Please close the outer end of a drone's left wing with a smooth, rounded end. It also has to hold the two thin skins together there, and it will be knocked in handling.

Datum: leading edge inside the skins, at their end plane; sizes in mm.

- The skins are 0.75 thick ABS. Inside them the wing is 186 long and 21 thick at its deepest. Its section is NACA 4412, thinned to 11.5 % and set 2.5° nose up. For each mm inboard, the chord grows by 0.109, and the leading edge lies 0.055 further forward and 0.087 lower.
- An inner frame ends 16 inboard of the end plane; stay clear of it.
- A carbon spar, 15.8 in diameter, ends 10 inboard of the plane. The centre of its end is 43 aft of the datum and 5.3 above it, and it rises outward at 5°.
- In the cold the skins shrink, and the end plane moves up to 2.1 toward the spar. The spar must never push on this part.
- Add no more than 15 to the span.

It flies in rain and sun at 20 m/s. One per aircraft, 50 a year.

Two things decide this part: a good glued lap with the skins, and free room for the spar.

PA12 powder printing gives the rounded wing section directly and takes knocks well. It is painted against sun and rain.

- Outside, the wing's section is turned round its chord and adds 9 mm of span. It stands 0.8 mm proud of the plug, so it finishes flush with the skins.
- A plug reaches 12 mm into the wing, 4 mm short of the inner frame. It is 0.05 mm under the skins all round, for glue, and ties upper and lower skin together.
- The plug is hollow with 1.15 mm walls and open inboard, so powder comes out and the spar can enter.
- The spar lies close to the upper skin, and a plain plug wall would overlap it by 0.4 mm. A 16.2 mm bore through that wall would leave a gap of only 0.2 mm, and a powder print can be 0.3 mm out, so the spar could still push on the plug. The wall left there would be 0.5 mm, too thin to print reliably.
- I therefore cut the plug's upper wall right through over the spar, in a slot 10 mm wide and 7.4 mm long from its open end. It runs 6 mm past the spar's end, more than twice the 2.1 mm it needs. The spar has about 0.75 mm of room below the skin, and 0.7 mm to the slot's nearer edge. The slot takes 74 mm² from the glued lap, under 2 % of it. The spar's end is waxed before the skins go on, so that glue squeezed into the slot can't hold it.

The model, in CadQuery:

```python
"""Left wing tip.

x runs outboard, y aft, z up, from the leading edge at the wing's root, on the aircraft's centre line. The brief's datum lies at (1216, 42, 66).
"""

import math
import cadquery as cq

BOND = 0.05
PRINT_WALL = 1.2
KINK_X = 460
TIP_X = 1216
TIP_BULGE = 9
ROOT_CHORD = 269
SKIN = 0.75
STATIONS = ((KINK_X, SKIN, 0, ROOT_CHORD - SKIN), (TIP_X, 42, 66, 186))
THICK, CAMBER, INCIDENCE = 0.115, 0.04, 2.5  # NACA 4412, thinned to 11.5 %
SPAR_Y = 85
SPAR_Z = 6.5
TIP_SLIDE = 6
TIP_SLOT = 10  # the width of the slot over the spar's end
DIHEDRAL = 5
KINK_BEND_X = 466
OUTER_SPAR_TO = 743
TIP_PLUG = 12


def between(a, b, at):
    """The row at that value of the first column, on a straight line through the given ones."""
    return [p + (q - p) * (at - a[0]) / (b[0] - a[0]) for p, q in zip(a, b)]


def steps(a, b, count):
    return [a + (b - a) * k / count for k in range(count + 1)]


def tan(degrees):
    return math.tan(math.radians(degrees))


def polar(radius, degrees):
    return radius * math.cos(math.radians(degrees)), radius * math.sin(math.radians(degrees))


def skin_point(span, u, side, out=0.0, turn=0.0):
    """The point at the fraction u of the chord, on the upper (1) or lower (-1) side, that far outside the core. Round a tip, turn shrinks the section."""
    _, nose, height, chord = between(*STATIONS, span)
    squash, rise = polar(1, turn)
    start, end = 0.22 * (1 - squash) ** 1.4, 1 - 0.58 * rise ** 1.6

    def core(u):
        half = 5 * THICK * (0.2969 * u ** 0.5 - 0.126 * u - 0.3516 * u ** 2 + 0.2843 * u ** 3 - 0.1036 * u ** 4)
        u = start + (end - start) * u
        mean = CAMBER * ((0.8 * u - u * u) / 0.16 if u < 0.4 else (0.2 + 0.8 * u - u * u) / 0.36)
        return cq.Vector(nose + u * chord, height + chord * (mean + side * half * squash - u * tan(INCIDENCE)), 0)

    way = (core(u + 1e-4) - core(max(u - 1e-4, 0))).normalized()
    if u < 1e-9:
        normal = cq.Vector(-1, 0, 0)
    elif u > 1 - 1e-9:
        normal = cq.Vector(0, side, 0)
    else:
        normal = cq.Vector(-way.y, way.x, 0) * side
    p = core(u) + normal * out
    return cq.Vector(span, p.x, p.y)


def fractions(end=1.0, count=22):
    return [end * (1 - math.cos(t)) for t in steps(0, math.pi / 2, count)]


def flank(span, side, out=0.0, end=1.0, turn=0.0):
    points = [skin_point(span, u, side, out, turn) for u in fractions(end)]
    return cq.Edge.makeSpline(points, parameters=[float(k) for k in range(len(points))])


def foil(span, out=0.0, end=1.0, turn=0.0):
    upper, lower = (flank(span, side, out, end, turn) for side in (1, -1))
    return cq.Wire.assembleEdges([upper, cq.Edge.makeLine(upper.endPoint(), lower.endPoint()), lower])


def wing_body(a, b, out=0.0, end=1.0):
    return cq.Workplane(obj=cq.Solid.makeLoft([foil(span, out, end) for span in (a, b)], True))


def rounded_tip(span, bulge, out):
    """The aerofoil, turned half round its chord."""
    sections = [foil(span + polar(bulge, turn)[1], out, turn=turn) for turn in (0, 16, 32, 48, 64, 80)]
    return cq.Workplane(obj=cq.Solid.makeLoft(sections))


OUTER_SPAR = cq.Plane(cq.Location((KINK_BEND_X, SPAR_Y, SPAR_Z), (0, -DIHEDRAL, 0)))  # x runs out along the spar


def make_left_wing_tip():  # a cap of its own, bonded into the skins
    hollow = wing_body(TIP_X - TIP_PLUG - 1, TIP_X + 1.5, -PRINT_WALL, 0.78)
    # the slot goes right through the plug's upper wall, so that only the skin lies over the spar
    slot = (
        cq.Workplane(OUTER_SPAR)
        .center(OUTER_SPAR_TO - TIP_PLUG, 0)
        .box(TIP_PLUG + TIP_SLIDE, TIP_SLOT, 20, centered=(False, True, False))
    )
    return (
        rounded_tip(TIP_X + BOND, TIP_BULGE, SKIN)
        .union(wing_body(TIP_X - TIP_PLUG, TIP_X + 0.5, -BOND, 0.94))
        .cut(hollow)
        .cut(slot)
    )


result = make_left_wing_tip()
```
